This arm carries the left drive wheel of a robot vacuum and houses its gears. It swings 31° about a level pivot, from level down to full droop.

Sizes are from the pivot axis with the arm level, and sideways from the robot's middle.

- Inner bearing: a saddle for a 28 mm journal, centred at 98.5. The well's inner wall is at 99.5.
- Motor: on the pivot axis, 24.4 mm across, face at 118.5, two M2 screws 17 mm apart.
- Wheel axle: 50 mm behind, in a bush 8 × 12 × 8. The tyre, 31 mm in radius, lies between 101.5 and 117.5.
- Gears: four meshes at 13.5 mm centres, 10.3 mm tip radius, on three 2 mm pins. A lid closes the outer side at 134.
- Spring: pulls rearward with 8 N, 31.5 above and 5 ahead, at 131.5.
- Roof slot, 22.5 to 24.5 above: its ends, 6.6 ahead and 11 behind, must stop the swing.
- Drop switch, on the roof: its plunger is at 122.5 and 27.4 above, its free tip 9.2 behind. At full droop the arm must press it by 1.5.

Loads are 10 N at the tyre and 0.5 N m at the axle. Grease stays in, hair out.

Gears, bush and pivot must stay aligned, so one moulding in 30 % glass-filled nylon holds them all.

Four meshes in a straight line would need 54 mm. I bend the chain into a shallow arc, with steps at 30, 10, −10 and −30°, which brings the axle to 50 mm. The case follows it with 1.5 mm walls and leaves the gears about 0.5 mm.

The motor sits in a cup whose outside is the inner journal, so the pivot costs no extra length. Two lugs on the cup run 0.3 mm from the well's wall and stop the arm inward, as the lid does outward. All three pins are pressed into this half, so the gears can be stacked before the lid comes.

A horn 4 mm thick and 15.5 mm wide rises through the roof slot. It carries the spring's eye, presses the drop switch and meets both stops. Riding, the spring takes 5 N of the tyre's 10 N, and the upper stop takes 5 × 50/24.5 = 10 N. Stop and spring push the same way, 12 and 17 mm above the case, and bend the horn there to (10 × 12 + 8 × 17)/(15.5 × 4²/6) = 6 MPa. Backing or braking with 0.5 N m at the axle adds 500/24.5 = 20 N at the upper stop, which makes it (30 × 12 + 8 × 17)/(15.5 × 4²/6) = 12 MPa. The nylon, when damp, bears about 100 MPa.

CAD program (CadQuery, mm):

```python
"""Left arm, drawn level. The origin lies on the pivot axis at the motor's face, 118.5 from the robot's middle; x runs rearward, y up and z outward."""

import math
import cadquery as cq

DRAFT = 0.6  # degrees
SLOPE = math.tan(math.radians(DRAFT))
SHUT_OFF = 3.5  # degrees, of edges along which the mould's halves shut on each other
SMALL_COVE = 0.8
SMALL_PILOT = 1.7
SMALL_BOSS = 4.8
MODULE = 0.6
PINION_Z = 12
WHEEL_Z = 33
CENTRES = MODULE * (PINION_Z + WHEEL_Z) / 2
PLANES = (1.9, 7, 9.8, 12.6)  # underside of each stage, from the output up
CASE_WALL, CASE_R, CASE_Z = 1.5, 12.3, 15.5
PIN_D = 2
PIN_BOSS = 4.8
PIN_FLOORS = (2.9, 1.2, -1.8)
PIN_SKIN = 1.2
BUSH, BUSH_Z = (8, 12, 8), -6.5
CAN_D, CAN_SCREW = 24.4, 8.5  # motors of the 320 and 370 sizes: M2 at 17 mm
ARM_X = 118.5
PIVOT_Y = -41
DROOP = 31
ARM_CHORDS = (30, 10, -10, -30)  # from gear to gear
ARM_SCREWS = [(3.5, 17.9), (46.4, 17.9), (58.1, -10.4), (25, -7)]
CUP_D = 28
CUP_L = 22
HORN_Y, HORN_TOP, HOOK_Z = (7, 11), 32.5, 29.5  # from the pivot at full droop
WELL = (99.5, 138.2, -55.9, 42)
SPRING_X = 131.5
EYE_R, EYE_T, EYE_HOLE, HORN_RELIEF = 2.2, 1.8, 1.4, 0.3  # the eyes of the spring's loops


def polar(r, angle, at=(0, 0)):
    return (at[0] + r * math.cos(math.radians(angle)), at[1] + r * math.sin(math.radians(angle)))


def chain(angles, steps):
    points = [(0, 0)]
    for angle, step in zip(angles, steps):
        points.append(polar(step, angle, points[-1]))
    return points


ARM_GEARS = chain(ARM_CHORDS, [CENTRES] * 4)  # motor, three compound gears, axle
HORN_REAR = PIVOT_Y + HORN_Y[1]
SPRING_Y = HORN_REAR + 1.2


def rect(x0, x1, y0, y1, r=0):
    """A rectangle with corners of radius r."""
    sketch = cq.Workplane("XY").moveTo((x0 + x1) / 2, (y0 + y1) / 2).rect(x1 - x0 - 2 * r, y1 - y0 - 2 * r)
    return sketch.offset2D(r) if r else sketch


def prism(sketch, z0, z1, draft=DRAFT):
    """A sketch extruded from z0 to z1, narrowing by the draft."""
    solid = sketch.extrude(abs(z1 - z0), taper=draft)
    return (solid if z1 > z0 else solid.mirror("XY")).translate((0, 0, z0))


def posts(points, d, z0, z1):
    """Round posts from z0, where they are d across, to z1, narrowing by the draft."""
    height = abs(z1 - z0)
    post = cq.Solid.makeCone(d / 2, d / 2 - height * SLOPE, height, cq.Vector(0, 0, z0), cq.Vector(0, 0, math.copysign(1, z1 - z0)))
    return cq.Workplane("XY").pushPoints(points).eachpoint(lambda at: post.moved(at))


def bosses(points, d, z0, z1):
    """Posts that are d across at their free end z1."""
    return posts(points, d + 2 * SLOPE * abs(z1 - z0), z0, z1)


def holes(points, d, z0, z1):
    return cq.Workplane("XY", origin=(0, 0, z0)).pushPoints(points).circle(d / 2).extrude(z1 - z0)


def turned(profile, points):
    """A profile of (radius, height) revolved about an upright axis at each point."""
    solid = cq.Workplane("XZ").polyline(profile).close().revolve(360, (0, 0, 0), (0, 1, 0)).val()
    return cq.Workplane("XY").pushPoints(points).eachpoint(lambda at: solid.moved(at))


def bores(points, d, mouth, end, slope=0):
    """Cored holes with a lead-in at the mouth."""
    way = math.copysign(1, end - mouth)
    profile = [(0, mouth - way * 0.1), (d / 2 + 0.4, mouth - way * 0.1), (d / 2, mouth + way * 0.3), (d / 2 - slope * abs(end - mouth), end), (0, end)]
    return turned(profile, points)


def pilots(points, d, mouth, end):
    """Drafted holes for thread-forming screws, d across in the middle of the thread."""
    return bores(points, d + 0.05, mouth, end, math.tan(math.radians(0.52)))


ORIGIN = [(0, 0)]
GEAR_FEET = (PLANES[2] - 0.15, PLANES[1] - 0.15, PLANES[0] - 0.15)  # of the first, second and third compound gear
PIN_PRESS = PIN_D - 0.02


def case_seats(part, centres):
    """All three pins are pressed into the case, so that each gear is stacked on its pin before the lid comes."""
    part = part.union(posts(centres[2:], PIN_BOSS, 0.5, PIN_FLOORS[2] - PIN_SKIN))
    for at, end, floor in zip(centres, GEAR_FEET, PIN_FLOORS):
        land = floor + min(end - floor - 0.5, 6)  # the hole is drafted beyond its seat
        flare = PIN_PRESS / 2 + SLOPE * (end - land)
        seat = [(0, floor), (PIN_PRESS / 2, floor), (PIN_PRESS / 2, land), (flare, end - 0.4), (flare + 0.5, end + 0.1), (0, end + 0.1)]
        part = part.union(posts([at], PIN_BOSS, CASE_WALL - 0.5, end)).cut(turned(seat, [at]))
    return part


def arm_outline(inset=0):
    return cq.Workplane("XY").polyline(ARM_GEARS[::-1]).close().offset2D(CASE_R - inset)


EYE_FOOT = SPRING_X - ARM_X - EYE_T / 2


def eye_core():
    """The room under the horn's eye."""
    relief = prism(rect(HORN_Y[1] - HORN_RELIEF, 30, 0, 50), 0, EYE_FOOT)
    spread = EYE_FOOT * math.tan(math.radians(SHUT_OFF))
    room = rect(-spread, HORN_Y[1] + 5 + spread, HOOK_Z - 4 - spread, HOOK_Z + EYE_R + 0.05 + spread)
    return relief.intersect(prism(room, 0, EYE_FOOT, SHUT_OFF))


def drooped(part):
    return part.rotate((0, 0, 0), (0, 0, 1), DROOP)


def make_arm():
    eye = (SPRING_Y - PIVOT_Y - 0.15, HOOK_Z)
    eye_root = HORN_Y[1] - 1.5
    horn = prism(rect(*HORN_Y, 10, HORN_TOP, 1), 0, CASE_Z, 0.5)
    loop = (
        cq.Workplane("XY", origin=(0, 0, EYE_FOOT))
        .moveTo((eye_root + eye[0]) / 2, HOOK_Z)
        .slot2D(eye[0] - eye_root + 2 * EYE_R, 2 * EYE_R)
        .extrude(EYE_T)
    )

    arm = prism(arm_outline(-0.1), 0, CASE_Z)
    arm = arm.union(drooped(horn)).union(drooped(loop))  # horn with an eye for the spring's loop
    arm = arm.cut(drooped(eye_core())).cut(drooped(holes([eye], EYE_HOLE, EYE_FOOT - 1, CASE_Z)))
    arm = arm.union(posts(ARM_SCREWS[:3], SMALL_BOSS + 0.4, 0, CASE_Z))

    # the motor's cup is the inner pivot; its two lugs locate the arm sideways
    arm = arm.union(posts(ORIGIN, CUP_D + 0.3, 0, -CUP_L))
    arm = arm.union(posts(ORIGIN, CUP_D + 0.3, 0, 1.5))
    room = prism(arm_outline(CASE_WALL - 0.1), CASE_Z + 0.01, CASE_WALL)
    arm = arm.cut(room.faces("<Z").edges().fillet(SMALL_COVE))
    arm = arm.cut(holes([(0, -CAN_SCREW)], 4.3, CASE_WALL, CASE_WALL + 1))  # seat of the motor screw that stands near the wall
    lug_y = (CUP_D + 3.4) / 2
    arm = arm.union(prism(rect(-1.2, 1.2, -lug_y, lug_y), 0, WELL[0] - ARM_X + 0.3))
    can = posts(ORIGIN, CAN_D + 0.8, -CUP_L - 0.1, 0)
    arm = arm.cut(can.faces(">Z").edges().fillet(SMALL_COVE))

    axle = ARM_GEARS[-1]
    arm = arm.union(posts([axle], BUSH[1] + 3.1, 0, BUSH_Z))
    arm = arm.edges(cq.selectors.NearestToPointSelector((*axle, 0))).fillet(SMALL_COVE)  # root of the bush's boss
    arm = arm.union(bosses(ARM_SCREWS[3:], SMALL_BOSS, 1, CASE_Z))
    arm = arm.cut(bores([axle], BUSH[1] - 0.06, BUSH_Z, CASE_WALL + 0.5))

    # motor seat
    arm = arm.cut(holes(ORIGIN, 6.5, -1, 4))
    arm = arm.cut(holes([(0, CAN_SCREW), (0, -CAN_SCREW)], 2.3, -1, 4))

    arm = case_seats(arm, ARM_GEARS[1:4])
    return arm.cut(pilots(ARM_SCREWS, SMALL_PILOT, CASE_Z, 2))


result = make_arm()
```
